A servo motor's shaft carries its rotor and drives a pulley directly. Zero is the shoulder of the output end; distances count back from it.

- Output end: 24 k6 × 50 mm ahead of zero, key 8 × 7 × 40, M8 centre thread.
- Lip seal for 30 mm, from 3 to 10 mm.
- Front bearing 30 × 16 mm, from 17 to 33 mm, with a 1.5 mm circlip ahead of it.
- Rotor core and end plates, from 48 to 172 mm: bore 36 mm, fitted hot from the front, lined up by one key 5 × 5 × 100.
- Rear bearing 20 × 14 mm, from 208 to 222 mm, with a 1.2 mm circlip behind it.
- Resolver rotor, bore 12 mm, from 232 to 258 mm, clamped between a loose spacer 6 mm long in front and an M12 × 1 nut 6 mm high behind.
- Loads: 1,000 N across the middle of the output end, 43.4 N m peak, 5,000 rpm.

Yearly need: 5,000.

Everything on the core slides on from the front, so the diameters rise from 24 through 30 to 36 mm and end at a 40 mm collar, the stop for the hot parts. Behind it the shaft steps down to 26, 20 and 12 mm.

The highest plain bending stress is in the undercut at zero, 23.4 mm across: 32 × 25 N m / (π × 23.4³) = 20 MPa. Peak torque adds 17 MPa of shear. C45 bears both easily, even with the notch, and its seal track can be hardened against the lip.

The shaft is turned from bar between centres, its keyways are milled, and the seats are ground. Undercuts 0.3 mm deep let the wheel run out at the shoulders. The core seat is 36.04 mm for the shrink fit, with a 35.4 mm lead ahead of it so that hot parts start freely. The seal track is 0.05 mm smaller than the bearing seat behind it, so the bearing slides over it.

The model, in build123d:

```python
"""Shaft. z = 0 is the shoulder of the output end. z points toward that end, so distances back from the shoulder are negative."""

from math import radians, tan
from build123d import *

SLIP = 0.04  # off the diameters of the seal track and the resolver's seat
LEAD = 0.5  # lead-in chamfers
CORE_D = {3: 2.5, 4: 3.3, 5: 4.2, 6: 5, 8: 6.8}  # tap drills
POINT = 140  # drill point
SPRING_FLOOR = 14
SPRING_H = 3
BODY_REAR = -206
CONE_END = 16
STACK_L, STACK_FRONT = 108, -56
STACK_REAR, STACK_MID = STACK_FRONT - STACK_L, STACK_FRONT - STACK_L / 2
END_PLATE_T = 8
END_D, END_L = 24, 50
KEY, KEYWAY_DEPTH, KEY_TIGHT, KEY_PLAY = (40, 8, 7), 4, 0.03, 0.2  # length, width and height; keyway P9
CORE_KEY = (100, 5, 5)
CORE_KEYWAY_DEPTH = 3
CENTRE_TAP, CENTRE_DRILL, CENTRE_D, TAIL_CENTRE_D = 19, 25, 12, 4
FRONT_BEARING, REAR_BEARING = (30, 62, 16), (20, 47, 14)  # 6206 and 6204: bore, outside, width
FRONT_BEARING_X = -(SPRING_FLOOR + SPRING_H + FRONT_BEARING[2])  # its rear face
REAR_BEARING_X = BODY_REAR - CONE_END  # its rear face
SEAT_TIGHT = 0.01
FRONT_CLIP = (28.6, 1.5)
REAR_CLIP = (19, 1.2)
CLIP_PLAY = 0.1
END_SEAT_D, FRONT_SEAT_D, REAR_SEAT_D = (d + SEAT_TIGHT for d in (END_D, FRONT_BEARING[0], REAR_BEARING[0]))
TRACK_D = FRONT_BEARING[0] - SLIP  # under the lip seal
FRONT_GROOVE = (FRONT_BEARING_X + FRONT_BEARING[2], FRONT_BEARING_X + FRONT_BEARING[2] + FRONT_CLIP[1] + CLIP_PLAY)
REAR_GROOVE = (REAR_BEARING_X - REAR_CLIP[1] - CLIP_PLAY, REAR_BEARING_X)
UNDERCUT_L, UNDERCUT_DEPTH = 2.5, 0.3  # DIN 509 E, with the tool's own radius
CORE_SEAT_D, CORE_TIGHT, CORE_LEAD_D, CORE_LEAD_X = 36, 0.04, 35.4, STACK_FRONT + END_PLATE_T + 3
CORE_KEY_UP = CORE_SEAT_D / 2 - CORE_KEYWAY_DEPTH
COLLAR_X, COLLAR_D, COLLAR_L, NECK_D = STACK_REAR - END_PLATE_T, 40, 5, 26
TAIL_D = 12
TAIL_FROM = -226
TAIL_TO = -267
TAIL_RELIEF_D = 10.4
TAIL_GROOVE = (-258.5, -256)


def lean(depth, angle):
    """How far a cone's side departs from a line as long as depth, at that angle to the line."""
    return depth * tan(radians(angle))


def outline(corners, plane=Plane.XY):
    """A sketch through corners (x, y) or (x, y, radius)."""
    with BuildSketch(plane) as sketch:
        Polygon(*[c[:2] for c in corners], align=None)
        for radius in sorted({c[2] for c in corners if len(c) > 2}):
            round_ones = [Vector(*c[:2]) for c in corners if c[2:] == (radius,)]
            fillet([v for v in sketch.vertices() if any((Vector(v) - corner).length < 0.001 for corner in round_ones)], radius)
    return sketch.sketch


def section(corners):
    """A half section (radius, z) to revolve about Z."""
    return outline(corners, Plane.XZ)


def tapped_hole(d, thread, depth, point=POINT):
    """A blind tapped hole from z = 0 downward, with its drill's point."""
    r = CORE_D[d] / 2
    with BuildPart() as hole:
        revolve(section([(0, 0), (d / 2, 0), (d / 2, -thread), (r, -thread), (r, -depth), (0, -depth - lean(r, 90 - point / 2))]), Axis.Z)
    return hole.part


def ramp(foot, top, stock):
    """Corners of a cone from its foot up to a ground seat, run on through the seat's grinding stock."""
    return [foot, (top[0] + stock, top[1] + stock * (top[1] - foot[1]) / (top[0] - foot[0]))]


def undercut(r, shoulder, way, stock):
    """Corners of a grinding undercut, from the seat of radius r into the shoulder at z, which lies toward way."""
    return [*ramp((r - UNDERCUT_DEPTH, shoulder - way * 1.4), (r, shoulder - way * UNDERCUT_L), stock)[::-1], (r - UNDERCUT_DEPTH, shoulder, 0.4)]


def shaft_nose(stock=0.0):
    """The shaft's outline from its end to the collar, with stock on what is ground."""
    end, track, seat, lead, core = (d / 2 for d in (END_SEAT_D, TRACK_D, FRONT_SEAT_D, CORE_LEAD_D, CORE_SEAT_D + CORE_TIGHT))
    return [*ramp((end - 1, END_L), (end, END_L - 1), stock), *undercut(end, 0, -1, stock), *ramp((track - 0.7, 0), (track, -2), stock),
            (track + stock, FRONT_GROOVE[1]), (seat + stock, FRONT_GROOVE[0]), *undercut(seat, FRONT_BEARING_X, -1, stock),
            (lead - LEAD, FRONT_BEARING_X), (lead, FRONT_BEARING_X - LEAD), *ramp((lead, CORE_LEAD_X), (core, CORE_LEAD_X - 2), stock),
            *undercut(core, COLLAR_X, -1, stock), (COLLAR_D / 2, COLLAR_X)]


def shaft_tail(stock=0.0):
    """The shaft's outline from its tail to the collar, with stock on what is ground."""
    tail, seat, shoulder, collar = TAIL_D / 2, REAR_SEAT_D / 2, REAR_BEARING_X + REAR_BEARING[2], COLLAR_X - COLLAR_L
    return [(tail - 0.8, TAIL_TO), (tail, TAIL_TO + 0.8), (tail, TAIL_GROOVE[0]), (tail - SLIP / 2, TAIL_GROOVE[1]), (tail - SLIP / 2, TAIL_FROM, 0.4),
            *ramp((seat - LEAD, TAIL_FROM), (seat, TAIL_FROM + LEAD), stock), *undercut(seat, shoulder, 1, stock),
            (NECK_D / 2 - LEAD, shoulder), (NECK_D / 2, shoulder + LEAD), (NECK_D / 2, collar, 2), (COLLAR_D / 2 - LEAD, collar), (COLLAR_D / 2, collar + LEAD)]


with BuildPart() as shaft:
    revolve(section([(0, END_L - CENTRE_D / 2 / lean(1, 30)), (CENTRE_D / 2, END_L), *shaft_nose(), *reversed(shaft_tail()),
                     (TAIL_CENTRE_D / 2, TAIL_TO), (0, TAIL_TO + TAIL_CENTRE_D / 2 / lean(1, 30))]), Axis.Z)
    # Two circlip grooves, and the relief of the resolver nut's thread
    for root, (z0, z1) in ((FRONT_CLIP[0], FRONT_GROOVE), (REAR_CLIP[0], REAR_GROOVE), (TAIL_RELIEF_D, TAIL_GROOVE)):
        revolve(section([(root / 2, z0), (COLLAR_D, z0), (COLLAR_D, z1), (root / 2, z1)]), Axis.Z, mode=Mode.SUBTRACT)
    with Locations((0, 0, END_L)):
        add(tapped_hole(8, CENTRE_TAP, CENTRE_DRILL), mode=Mode.SUBTRACT)
    for (length, width, height), floor, middle in ((KEY, END_D / 2 - KEYWAY_DEPTH, END_L / 2), (CORE_KEY, CORE_KEY_UP, STACK_MID)):
        with BuildSketch(Plane((0, floor, middle), x_dir=(0, 0, 1), z_dir=(0, 1, 0))):
            SlotOverall(length + KEY_PLAY, width - KEY_TIGHT)
        extrude(amount=height, mode=Mode.SUBTRACT)

result = shaft.part
```
